- The pin joins a steering link to the plate that drives it, on an outboard's hydraulic steering. The link swings about 9° on it as the motor steers.
- Datum: the plate's top face. The plate is 9.53 mm thick and has a 14 mm hole.
- Link: 12.7 mm thick, with two pressed-in flanged bushes of 25 mm bore. Their flanges are 35 mm across and 1.5 mm thick, one on each side.
- End play: nominally 0.15 mm, because the flanges must also pass on a roll moment of up to 142 Nm.
- Below the plate: a 2.5 mm washer and an M12 locknut 14.4 mm high, tightened to 60 Nm. At least 25 mm is free there.
- Side load: 5.0 kN at the middle of the link, reversing.
- The bushes run dry, in salt spray.
- Yearly need: 2,000.

The link and its flanges stack to 15.7 mm and need 0.15 mm of play, so the journal is 15.85 mm long. It measures 24.94 mm across, which leaves 0.06 mm in the bushes. The 38 mm head covers the whole 35 mm flange, so the flange can pass on the roll moment.

The journal's shoulder sits on the plate. At 60 Nm the nut pulls with about 60 / (0.2 × 0.012) = 25 kN. Tipping the pin right over on the shoulder's edge would then take 25 × 12.5 = 312 Nm, against 142 Nm.

A 13.97 mm spigot locates the pin in the plate. It is 8.5 mm long, 1 mm short of the plate's underside, so the washer clamps the plate and not the spigot. The stud runs 2.6 mm past the nut. A 6 mm key socket in its end holds the pin while the locknut is run on.

I turn it from 17-4PH bar for strength in salt spray, with thread, spigot and journal in one chucking, and polish the journal for the dry bushes.

The model, in FreeCAD:

```python
"""Pivot pin."""

import math

import FreeCAD as App
import Part
from FreeCAD import Vector

POINT = math.tan(math.radians(31))  # slope of a drill point
BOLT = 12
LINK_T = 12.7
PIVOT_BUSH = (25, 28, 35)
BUSH_FLANGE = 1.5
RUN, END_PLAY = 0.06, 0.15  # so little that the flanges share the roll moment
JOURNAL_L = LINK_T + 2 * BUSH_FLANGE + END_PLAY
PIN_HEAD, PIN_BEVEL = (38, 5), (3, 2)
PIN_SPIGOT, PIN_L, PIN_SOCKET = (14, 8.5), 29, (6, 5)  # a key in the stud's end holds the pin while its nut is run on; 60 Nm


def turned(*profile):
    """A body of revolution about z, from (diameter, z) points."""
    points = [Vector(d / 2, 0, z) for d, z in profile]
    face = Part.Face(Part.makePolygon(points + points[:1]))
    return face.revolve(Vector(0, 0, 0), Vector(0, 0, 1), 360)


def drilled(d, depth):
    """What a drill takes out, from z = 0 downward."""
    return turned((0, 0), (d, 0), (d, -depth), (0, -depth - POINT * d / 2))


def key_socket(key, depth):
    """What drill and broach take out for a hexagon key, from z = 0 downward."""
    r = key / 2 / math.cos(math.radians(30))
    corners = [Vector(r * math.cos(math.radians(a)), r * math.sin(math.radians(a)), 0) for a in range(0, 360, 60)]
    hexagon = Part.Face(Part.makePolygon(corners + corners[:1]))
    socket = hexagon.extrude(Vector(0, 0, -depth))
    return socket.fuse(drilled(key + 0.2, depth + 0.5)).removeSplitter()


def pin_shank():
    journal, spigot = PIVOT_BUSH[0] - RUN, PIN_SPIGOT[0] - 0.03
    return [(BOLT - 2.4, -PIN_L), (BOLT, 1.2 - PIN_L), (BOLT, -PIN_SPIGOT[1]), (spigot - 1, -PIN_SPIGOT[1]), (spigot, 0.5 - PIN_SPIGOT[1]), (spigot, 0),
            (journal, 0), (journal, JOURNAL_L), (PIN_HEAD[0], JOURNAL_L)]


top = JOURNAL_L + PIN_HEAD[1]
pin = turned((0, -PIN_L), *pin_shank(), (PIN_HEAD[0], top - PIN_BEVEL[1]), (PIN_HEAD[0] - 2 * PIN_BEVEL[0], top), (0, top))
socket = key_socket(*PIN_SOCKET)
socket.Placement = App.Placement(Vector(0, 0, -PIN_L), App.Rotation(Vector(1, 0, 0), 180))
pin = pin.cut(socket)

result = pin
Part.show(result)
```
